Each axis of a small three-axis robot has a toothed belt that turns back over a plain wheel at the far end. Design that wheel; 900 are needed a year.

- Belt: HTD 3M, 15 mm wide, with its teeth towards the wheel. For both runs to stay parallel, the tooth tips must run 8.0 mm from the axis.
- Bearings: two ball bearings 5 × 11 × 5 mm on a fixed M5 screw, with a 1.5 mm spacer between their inner rings. Measured from the belt's lower edge, they occupy 1 to 6 mm and 7.5 to 12.5 mm.
- The screw is tightened hard and clamps inner rings and spacers. This must not load the balls sideways.
- A fixed part lies 2 mm below the belt's lower edge.
- Load: 170 N from the belt at rest, about 400 N at the strongest axis's peak drive force, at up to 500 rpm.

The tooth tips set the running diameter at 16 mm. Flanges of 23 mm, 1 mm thick, stand 16 mm apart and keep the 15 mm belt on. The lower flange ends 0.5 mm above the fixed part.

The wheel is turned from 6061 bar, parted off, then faced and bored from the other side in soft jaws.

The bearings need the most care. If both outer rings were pressed against one rib, any difference between the rib and the spacer would go into the balls when the screw is tightened. So only the upper bearing is pressed, in a 10.99 mm seat against a rib. The rib is 1.2 mm thick, 0.3 mm less than the spacer, and the lower seat is 11.02 mm. That bearing finds its own place clear of the rib and is bonded there. The belt's middle lies between the centres of the two bearings, so both share its pull.

The model, in build123d:

```python
"""Idler. Its lower face is z = 0 and the belt's lower edge runs at z = 1.5; WHEEL_Z, BEARING_Z and BEARINGS are heights over a plane 11.5 below that edge."""

from build123d import *

WHEEL_Z, WHEEL_H, WHEEL_FLANGE = 10, 18, 23
IDLER_D, BEARING_Z, SPACER_H, IDLER_RIB = 16, 12.5, 1.5, 1.2  # on two 685 bearings, 5 x 11 x 5
TIGHT_SEAT, FREE_SEAT, BEARING_LIP = 10.99, 11.02, 9.5  # of these bearings


def outline(corners, mode=Mode.ADD):
    """Adds a closed outline to the open sketch; a corner is (x, y) or (x, y, radius)."""
    face = Face(Wire.make_polygon([c[:2] for c in corners]))
    for x, y, radius in (c for c in corners if len(c) == 3):
        face = face.fillet_2d(radius, [face.vertices().sort_by_distance((x, y, 0))[0]])
    add(face, mode=mode)


BEARINGS = (BEARING_Z, BEARING_Z + 5 + SPACER_H)
IDLER_RIM = [(WHEEL_FLANGE / 2, 0), (WHEEL_FLANGE / 2, 1), (IDLER_D / 2, 1), (IDLER_D / 2, WHEEL_H - 1), (WHEEL_FLANGE / 2, WHEEL_H - 1), (WHEEL_FLANGE / 2, WHEEL_H)]
IDLER_SEATS = [[(bore / 2 + 0.4, mouth), (bore / 2, mouth + inward), (bore / 2, floor - WHEEL_Z), (BEARING_LIP / 2, floor - WHEEL_Z)]
               for bore, mouth, inward, floor in ((TIGHT_SEAT, WHEEL_H, -0.4, BEARINGS[1]), (FREE_SEAT, 0, 0.4, BEARINGS[1] - IDLER_RIB))]

with BuildPart() as idler:
    with BuildSketch(Plane.XZ):
        outline([*IDLER_RIM, *IDLER_SEATS[0], *reversed(IDLER_SEATS[1])])
    revolve(axis=Axis.Z)

result = idler.part
```
